Please design the part that keeps a segment display in order inside a handheld pH meter. Depths run from the front shell's inner floor; heights and widths from the display's middle.

- The glass, 52 × 82.5 × 2.8 mm, lies on the floor. Its top and bottom 3.2 mm are only 1.4 mm thick, with contacts on the back.
- The circuit board's face is 6.3 mm deep.
- Two conductive rubber strips, 50 × 2 mm and 5.8 mm tall when free, join contacts to board, centred 39.95 mm above and below the middle. They must stand upright while the board goes on, and press the glass forward.
- A backlight, 52 × 74 × 2.1 mm, is soldered to the board with its front 4.1 mm deep.
- Shell ribs, 2 mm tall, leave 55.2 × 85.7 mm.
- The user sees 48 × 71.5 mm.

The case is sealed and works at 0 to 40 °C. We need 20,000 a year.

Glass, strips and backlight all have to be placed from one part, so I chose a single ABS injection moulding. It measures 54.8 × 85.3 mm, 0.2 mm clear of the ribs on each side, with walls of about 1.2 mm.

It is 6.3 mm high and fills the gap between floor and board, which hold it without fasteners. The price is that its height needs close control.

A 1 mm shelf parts the glass from the backlight. It starts 3.1 mm deep, 0.3 mm behind the glass. The strips can then press the glass against the shell, and the frame cannot pinch it. The backlight's front meets the shelf's other side.

Two slots, 50.4 × 2.4 mm, keep the narrow strips upright until the board squeezes them from 5.8 to 4.9 mm, or 16%. The central opening, 48.6 × 72.1 mm, stays just outside the visible area.

The mould parts through the shelf, and the outer walls lean 0.6° each way from there to release.

The part in CadQuery (millimetres):

```python
"""LCD frame.

The shell's inner floor is z = 0 and +z points to the user, so depths run along -z.
HEAD_FLOOR and BOARD_Y are depths from the case's front face.
"""

import cadquery as cq

HEAD_FLOOR = 3.2
VIEW_W = 48
VIEW_H = 71.5
GLASS_W, GLASS_H, PLATE, LEDGE = 52, 82.5, 1.4, 3.2
STRIP_L = 50
STRIP_W = 2
STRIP_Z = (GLASS_H - LEDGE) / 2 + 0.3
FRAME_WALL, SHELF = 1.2, 1.3
FRAME_W, FRAME_H = GLASS_W + 0.4 + 2 * FRAME_WALL, GLASS_H + 0.4 + 2 * FRAME_WALL
LIGHT_H = 74
BOARD_Y = 9.5

height = BOARD_Y - HEAD_FLOOR
plan = cq.Sketch().rect(FRAME_W, FRAME_H).vertices().fillet(1)
middle = cq.Workplane("XY", origin=(0, 0, -2 * PLATE - SHELF / 2))
front = middle.placeSketch(plan).extrude(2 * PLATE + SHELF / 2, taper=0.6)
back = middle.placeSketch(plan).extrude(-(height - 2 * PLATE - SHELF / 2), taper=0.6)

# the strips press the glass forward, off the shelf
glass = (
    cq.Workplane("XY", origin=(0, 0, -2 * PLATE - 0.3))
    .rect(GLASS_W + 0.4, GLASS_H + 0.4)
    .extrude(height, taper=-0.6)
)
light = (
    cq.Workplane("XY", origin=(0, 0, -2 * PLATE - SHELF))
    .rect(GLASS_W + 0.4, LIGHT_H + 0.4)
    .extrude(-height)
)
view = cq.Workplane("XY").box(VIEW_W + 0.6, VIEW_H + 0.6, 2 * height)
strips = (
    cq.Workplane("XY")
    .pushPoints([(0, -STRIP_Z), (0, STRIP_Z)])
    .box(STRIP_L + 0.4, STRIP_W + 0.4, 2 * height)
)

frame = front.union(back).cut(glass).cut(light).cut(view).cut(strips)

result = frame
```
